- Half of the bearing at the inner end of a drone arm. Two identical halves close round the tube from above and below.
- Datum: where the tube's axis crosses the hinge pin's axis.
- Tube: 22 mm outside, ending 15 mm inboard of the datum, with 8.4 mm holes top and bottom for the pin.
- Pin: 8 mm, aluminium, upright.
- Hub plates: inner faces 15 mm above and below the datum. The root slides on them as the arm folds 60 degrees by hand.
- A hard landing presses the root on the lower plate with 445 N.
- It must stay on the tube for good. Leads run inside the tube, so nothing but the pin may enter it.
- Dust and mist, no grease.
- 6,000 a year.

Aluminium turning on aluminium would gall without grease, so the bearing is glass-filled nylon. At 6,000 a year one mould for both halves pays.

Each half is a shell 30 mm long with a 2.7 mm wall. Its bore is 22.2 mm, which leaves 0.1 mm all round for glue. The split lies on the tube's axis, so the half draws straight out of the mould, with 1.5 degree draft on the ends.

A boss 14 mm across rises to 14.85 mm, 0.15 mm short of the plate, so the arm turns freely without rocking much. Its face has about 93 mm² round the pin hole, so 445 N gives 4.8 MPa. The pin hole is 8.2 mm, smaller than the tube's 8.4 mm, so only nylon touches the pin.

The model, in OpenSCAD:

```openscad
// Root half.

$fn = 96;

DRAFT = 1.5;
HUB_GAP = 30;
PIN_HOLE = 8.2;
ROOT_D = 27.6;
ROOT_BORE = 22.2;
ROOT_L = 30;
ROOT_BOSS = 14;
ROOT_PLAY = 0.15;

// Half a sleeve for the arm tube, standing on z = 0, with drafted ends.
module half_ring(length) {
    top = length / 2 - ROOT_D * tan(DRAFT);
    intersection() {
        rotate([90, 0, 0])
            linear_extrude(height = 2 * ROOT_D, center = true)
                polygon([[-length / 2, 0], [length / 2, 0], [top, ROOT_D], [-top, ROOT_D]]);
        rotate([0, 90, 0])
            cylinder(h = 2 * length, d = ROOT_D, center = true);
    }
}

module root_skin() {
    boss_h = HUB_GAP / 2 - ROOT_PLAY - 8;
    half_ring(ROOT_L);
    translate([0, 0, 8])
        cylinder(h = boss_h, r1 = ROOT_BOSS / 2, r2 = ROOT_BOSS / 2 - boss_h * tan(DRAFT));  // thrust face toward the plate
}

difference() {
    root_skin();
    rotate([0, 90, 0])
        cylinder(h = 2 * ROOT_L, d = ROOT_BORE, center = true);
    cylinder(h = 2 * HUB_GAP, d = PIN_HOLE, center = true);
}
```
